- Holds 25 L of crop spray under a drone's hub, with air above. 60 a year.
- Datum: the hub's vertical axis and underside; x right, y back, z up.
- Four hangers at 120 mm from the axis, on x and y. Each has an 18 mm shoulder at z −38, then a 10 mm spigot down to z −56, where an M6 screw and an 18 mm washer are fitted from below.
- A filler neck needs a 60 mm hole behind the hub's edge (y 246), facing up. An outlet neck needs a 34 mm hole at the lowest point, on the axis.
- A pump hangs from four 44 mm pads welded to a flat floor at x 79 and 133, y −130 and −84.
- Folded arms hang as 40 mm tubes, 263 mm from the axis, at 22.5° to each side of the y axis, front and back.
- Load: 0.2 kN a hanger in a hard landing. Vented.
- The liquid must not surge, and no screw may enter it.

Sixty tanks a year with a hollow, closed shape suit rotational moulding in HDPE, which withstands spray chemicals. The wall is 3 mm. The mould parts at the waist, and up to 8 mm higher round the back of the filler box, whose sloping underside is rounded past the waist. From this line the sides lean in by at least 2° for release; the wells' flanks taper by 1.4° a side. The main edges are rounded to 20 mm.

Four wells rise from the floor almost to the roof. They stand in the liquid as baffles, and a long hex key reaches the hangers' screws through them from outside. Each ends 18 mm below the roof, which matches the spigot. The washer bears on 159 mm² of plastic: 200 / 159 = 1.3 MPa.

A filler box at the back puts the neck's hole at y 292. It is 124 mm wide and leaves about 19 mm to each folded arm. A cone 22 mm deep leads the last liquid to the outlet. Two crossing beads, 6 mm high, stiffen the roof between the hangers. I estimate 32 L in all, to be checked by filling.

The part in CadQuery (millimetres):

```python
"""Tank. The origin is on the hub's axis, 488 mm below the hub's underside."""

import math
import cadquery as cq

TANK_X, TANK_Y, TANK_BOTTOM, TANK_TOP, TANK_WAIST, TANK_WALL, TANK_ROUND = 192, 205, 215, 450, 330, 3, 20
TANK_FACE, TANK_SWEEP, TANK_LEAN, TANK_SHOULDER = 105, 16, 3, 18
FILLER_Y = 292
FILLER_W = 124
FILLER_BOTTOM = 270
FILLER_TOP = 440
FILLER_NECK_D = 68
SUMP_D = 110
SUMP_H = 22
OUTLET_D = 42
BEAD_R = 40
BEAD_H = 6
BEAD_L = 300
SUMP_Z = TANK_BOTTOM - SUMP_H
SUMP_FLAT_D = 60
NECK_STEP = 8
TANK_OPENINGS = [((0, FILLER_Y, FILLER_TOP), (0, 0, -1), FILLER_NECK_D - NECK_STEP), ((0, 0, SUMP_Z), (0, 0, 1), OUTLET_D - NECK_STEP)]
HANGER_R, HANGER_HOLE = 120, 11
WELL_FOOT, WELL_HEAD, WELL_TOP, WELL_ROUND, WELL_FLARE = (111, 94, 36), (HANGER_R, 44, 26), TANK_TOP - 18, 3, 6  # each end's distance from the centre, length and width


def polar(r, angle):
    return r * math.cos(math.radians(angle)), r * math.sin(math.radians(angle))


def post(at, along, d, length):
    return cq.Workplane(cq.Plane(origin=at, normal=along)).circle(d / 2).extrude(length)


def offset_solid(body, amount):
    """The whole body grown (or shrunk, if negative), with round joints."""
    shells = body.solids().val().shell([], amount).Shells()
    pick = max if amount > 0 else min
    skin = pick(shells, key=lambda s: s.BoundingBox().DiagonalLength)
    return cq.Workplane(obj=cq.Solid.makeSolid(skin)).clean()


def facet(x, y, z, bearing, tilt):
    """A face of the tank through a point: which way it looks in plan, and how far upward."""
    return cq.Vector(x, y, z), cq.Vector(*polar(math.cos(math.radians(tilt)), bearing), math.sin(math.radians(tilt)))


def rounded_block(facets):
    """The body inside the facets, with all edges rounded."""
    size = 4 * TANK_TOP
    block = cq.Workplane("XY").box(size, size, size)
    for point, normal in facets:
        plane = cq.Plane(origin=point - normal * TANK_ROUND, normal=normal)
        block = block.cut(cq.Workplane(plane).rect(3 * size, 3 * size).extrude(3 * size))
    return offset_solid(block, TANK_ROUND)


def tank_body():
    """The tank's outside without its beads."""
    facets = [facet(0, 0, TANK_TOP, 0, 90), facet(0, 0, TANK_BOTTOM, 0, -90)]
    for s in (-1, 1):
        facets += [facet(s * TANK_X, 0, TANK_WAIST, 90 - 90 * s, tilt) for tilt in (-TANK_LEAN, TANK_LEAN)]
        for tilt in (-TANK_LEAN, TANK_SHOULDER):
            facets.append(facet(0, s * TANK_Y, TANK_WAIST, 90 * s, tilt))
            facets += [facet(side * TANK_FACE, s * TANK_Y, TANK_WAIST, s * (90 - side * TANK_SWEEP), tilt) for side in (-1, 1)]
    filler = [facet(0, 0, FILLER_TOP, 0, 90), facet(0, TANK_Y, FILLER_BOTTOM, 90, -70), facet(0, TANK_Y / 2, 0, 270, 0)]
    for bearing in (0, 45, 90, 135, 180):
        x, y = polar(FILLER_W / 2, bearing)
        filler += [facet(x, FILLER_Y + y, TANK_WAIST, bearing, tilt) for tilt in (-TANK_LEAN, 2)]
    sump = [(0, SUMP_Z), (SUMP_FLAT_D / 2, SUMP_Z), (SUMP_D / 2, TANK_BOTTOM), (0, TANK_BOTTOM)]
    return (
        rounded_block(facets)
        .union(rounded_block(filler))
        .union(cq.Workplane("XZ").polyline(sump).close().revolve(360, (0, 0, 0), (0, 1, 0)))
    )


def tank_beads(inset):
    """Round beads stiffen the roof, between the hangers."""
    r, end = BEAD_R - inset, BEAD_L / 2
    x, y = polar(r, 225)
    bead = (
        cq.Workplane("XY")
        .moveTo(-end - r, 0)
        .threePointArc((-end + x, y), (-end, -r))
        .lineTo(end, -r)
        .threePointArc((end - x, y), (end + r, 0))
        .close()
        .revolve(360, (0, 0, 0), (1, 0, 0))
    )
    return [bead.rotate((0, 0, 0), (0, 0, 1), angle).translate((0, 0, TANK_TOP - BEAD_R + BEAD_H)) for angle in (45, 135)]


def tank_wells(grow):
    """Each narrows from the floor to the seat of the hanger's washer, and goes on through the roof as a round hole."""
    (x, length, width), flare = WELL_FOOT, WELL_FLARE - grow
    head_x, head_length, head_width = WELL_HEAD
    foot = TANK_BOTTOM + WELL_FLARE
    well = (
        cq.Workplane("XY", origin=(x, 0, foot))
        .slot2D(length + 2 * grow, width + 2 * grow)
        .workplane(offset=WELL_TOP + grow - foot)
        .center(head_x - x, 0)
        .slot2D(head_length + 2 * grow, head_width + 2 * grow)
        .loft()
        .faces(">Z")
        .edges()
        .fillet(WELL_ROUND + grow)
    )

    # the rounded mouth: straight sides, and a half turn at each end
    outer = width / 2 + WELL_FLARE
    dx, dz = polar(flare, 225)
    profile = (
        cq.Sketch()
        .segment((0, foot - flare), (outer, foot - flare))
        .arc((outer, foot - flare), (outer + dx, foot + dz), (outer - flare, foot))
        .segment((outer - flare, foot), (0, foot))
        .segment((0, foot), (0, foot - flare))
        .assemble()
    )
    mouth = cq.Workplane("YZ", origin=(x - (length - width) / 2, 0, 0)).placeSketch(profile)
    side = mouth.extrude(length - width).union(mouth.revolve(180, (0, 0, 0), (0, 1, 0)))

    well = (
        well.union(side)
        .union(side.rotate((x, 0, 0), (x, 0, 1), 180))
        .union(post((HANGER_R, 0, WELL_TOP), (0, 0, 1), HANGER_HOLE + 2 * grow, TANK_TOP - WELL_TOP))
    )
    return [well.rotate((0, 0, 0), (0, 0, 1), 90 * k) for k in range(4)]


def with_beads_and_wells(body, inset):
    for bead in tank_beads(inset):
        body = body.union(bead)
    for well in tank_wells(inset):
        body = body.cut(well)
    return body


def make_tank():
    body = tank_body()
    room = with_beads_and_wells(offset_solid(body, -TANK_WALL), TANK_WALL)
    tank = with_beads_and_wells(body, 0).cut(room)
    for hole in TANK_OPENINGS:
        tank = tank.cut(post(*hole, 2 * TANK_WALL))
    return tank


result = make_tank()
```
